This is the right side wall of a ball launcher, and it carries the cocking drive. Datum: the motor's axis; (rearward, upward) in mm.

- Gearmotor outside: 30 mm shaft, four M6 on a 64 mm square, 70 N m peak, with a 75 mm crank inside
- 8 mm pivot studs: (-154, 98), (-177, 158)
- 5 mm spring pin: (-129, 17)
- Circuit board: six 4.2 mm standoffs, pitch 75 x 90, about (-220, -3)
- Cable grommet, 24 mm: (-195, -69)
- Sensor, two M3: (-71, -71), (-78, -78)
- Cover stud: (-45, -163)
- Frame outside: 18 mm square posts at -375 and -95, 18 mm rail centred 181 up; a cross plate behind, at 101; a front brace ending at -362, from -59 to -3 high
- A screwdriver must reach the opposite wall's screws at (-224 ± 75, 3 ± 25), (-114, 89) and (-112, 78)

Indoors; 1,000 a year.

So many things hang on this wall that their relative places matter more than its strength. One flat sheet, laser-cut, fixes them all; the holes that need a true size are then drilled in a jig.

At peak torque each motor screw carries 70 N m / (4 × 45 mm) = 389 N from the torque alone. The pull on the crank, 70 N m / 75 mm = 933 N when it is square to the crank, adds a quarter of itself, 233 N, so the worst screw carries up to 622 N. On 4 mm S235 that is 26 MPa under a 6 mm screw, so 4 mm is enough, and it welds well to the thin posts and rail.

The outline is 485 mm long. Its rear edge is straight, to meet the cross plate, and a small foot reaches down for the cover's stud. The motor's shaft passes a 36 mm hole with 3 mm to spare all round. Four 8 mm holes and a slot let a driver through to the opposite wall. Three windows with 15 mm corners take out about 1 kg where nothing is fastened.

CAD program (FreeCAD, mm):

```python
"""Crank plate. The right side plate carries the launch motor, the guide wheels and the control board.

x runs rearward, y upward and z outward from the inner face. The motor's axis is at CRANK_AT, (195, 375), not at the origin.
"""

import FreeCAD as App
import Part
from FreeCAD import Vector
from math import acos, atan2, cos, degrees, hypot, radians, sin, tan

CLEAR = {3: 3.4, 4: 4.5, 5: 5.5, 6: 6.6, 8: 9, 10: 11}  # clearance holes for metric screws
BOX_18 = (18, 1.5, 2)


def sind(angle):
    return sin(radians(angle))


def cosd(angle):
    return cos(radians(angle))


def polar(centre, radius, angle):
    return (centre[0] + radius * cosd(angle), centre[1] + radius * sind(angle))


def heading(a, b):
    return degrees(atan2(b[1] - a[1], b[0] - a[0]))


def apart(a, b):
    return hypot(b[0] - a[0], b[1] - a[1])


def crossing(a, reach_a, b, reach_b):
    """The place so far from a and from b, on the left of the way from a to b."""
    return polar(a, reach_a, heading(a, b) + degrees(acos((reach_a**2 + apart(a, b) ** 2 - reach_b**2) / (2 * reach_a * apart(a, b)))))


PLATE_T = 4
PLATE_LOW = 262
STANCHION_Y = (-180, 100)
NOTCH_Y = 296
NOTCH_Z = (322, 565)
ACCESS_D = 8  # a driver reaches through each side plate to the screws in the other
CRANK_AT = (195, 375)
CRANK_R = 75
CRANK_HOME = 225
MOTOR_SHAFT_D = 30
MOTOR_BOLTS = [(CRANK_AT[0] + y, CRANK_AT[1] + z) for y in (-32, 32) for z in (-32, 32)]
CRANK_TIP = 14
SENSOR_SCREWS = (9, 20)
HOME_SENSOR = polar(CRANK_AT, CRANK_R + CRANK_TIP + 2, CRANK_HOME)
FIXED_WHEEL = (41, 473)
GUIDE_PIVOT = (18, 533)
GUIDE_ANCHOR = (66, 392)
FEED_AT = (70, 520)
FEED_R = 26
FEED_TAIL = 46
GATE_AT = (108, 647)
GATE_LEVER_L = 75
LINK_L = 134
LINK_TOP = crossing(FEED_AT, LINK_L + FEED_R, GATE_AT, GATE_LEVER_L)
FEED_HOME = heading(FEED_AT, LINK_TOP)
FEED_SENSOR = polar(FEED_AT, FEED_TAIL + 2, FEED_HOME + 180)
PEG_D = 5
SUPPLY_AT = (-29, 378)
SUPPLY_SCREWS = [(y, z) for y in (-75, 75) for z in (-25, 25)]
BOARD_AT = (-25, 372)
STANDOFF_D = 4.2
BOARD_HOLES = [(x, y) for x in (-75, 0, 75) for y in (-45, 45)]
GROMMET_AT = (0, 306)
GROMMET_D = 24


def outline(*corners):
    """A plate through corners (x, y), or (x, y, radius) where they are rounded."""
    points = [Vector(*corner[:2]) for corner in corners]
    bends = []
    for i, corner in enumerate(corners):
        point = points[i]
        if len(corner) < 3:
            bends.append((point, None, point))
            continue
        radius = corner[2]
        back = (points[i - 1] - point).normalize()
        ahead = (points[(i + 1) % len(points)] - point).normalize()
        half = back.getAngle(ahead) / 2
        inset = radius / tan(half)
        middle = (back + ahead).normalize() * (radius / sin(half) - radius)
        bends.append((point + back * inset, point + middle, point + ahead * inset))
    edges = []
    for i, (start, middle, end) in enumerate(bends):
        edges.append(Part.makeLine(bends[i - 1][2], start))
        if middle is not None:
            edges.append(Part.Arc(start, middle, end).toShape())
    return Part.Face(Part.Wire(edges)).extrude(Vector(0, 0, PLATE_T))


def holes(d, *places):
    """Cutters for round holes."""
    return [Part.makeCylinder(d / 2, PLATE_T, Vector(*place)) for place in places]


def from_point(point, places, turn=0):
    """Places given from a point and turned about it."""
    return [polar(point, hypot(*place), heading((0, 0), place) + turn) for place in places]


SENSOR_PLACES = [(x, 0) for x in SENSOR_SCREWS]
CRANK_SENSOR_SCREWS, FEED_SENSOR_SCREWS = from_point(HOME_SENSOR, SENSOR_PLACES, CRANK_HOME), from_point(FEED_SENSOR, SENSOR_PLACES, FEED_HOME + 180)
PLATE_REAR = [(115, PLATE_LOW, 10), (135, 200, 8), (168, 200, 8), (NOTCH_Y, 340), (NOTCH_Y, NOTCH_Z[1])]
PLATE_FRONT = STANCHION_Y[0] - BOX_18[0] / 2


def window(y0, y1, z0, z1):
    """The cutter for a rounded opening."""
    return outline((y0, z0, 15), (y1, z0, 15), (y1, z1, 15), (y0, z1, 15))


def access_slot(first, second):
    """The cutter for a driver's way to two screws."""
    a, b = Vector(*first), Vector(*second)
    along = (b - a).normalize() * (ACCESS_D / 2)
    side = Vector(-along.y, along.x, 0)
    wire = Part.Wire([
        Part.makeLine(a - side, b - side),
        Part.Arc(b - side, b + along, b + side).toShape(),
        Part.makeLine(b + side, a + side),
        Part.Arc(a + side, a - along, a - side).toShape(),
    ])
    return Part.Face(wire).extrude(Vector(0, 0, PLATE_T))


plate = outline((PLATE_FRONT, PLATE_LOW, 6), *PLATE_REAR, (PLATE_FRONT, NOTCH_Z[1], 6))
cutters = [
    window(-155, -15, 440, 530),
    window(-80, 30, 335, 410),
    window(125, 265, 450, 530),
    *holes(MOTOR_SHAFT_D + 6, CRANK_AT),
    *holes(GROMMET_D, GROMMET_AT),
    *holes(CLEAR[6], *MOTOR_BOLTS),
    *holes(8.2, FIXED_WHEEL, GUIDE_PIVOT),
    *holes(PEG_D, GUIDE_ANCHOR),
    *holes(STANDOFF_D, *from_point(BOARD_AT, BOARD_HOLES)),
    *holes(3, *CRANK_SENSOR_SCREWS),
    *holes(ACCESS_D, *from_point(SUPPLY_AT, SUPPLY_SCREWS)),
    access_slot(*FEED_SENSOR_SCREWS),
]

result = plate.cut(cutters)
Part.show(result)
```
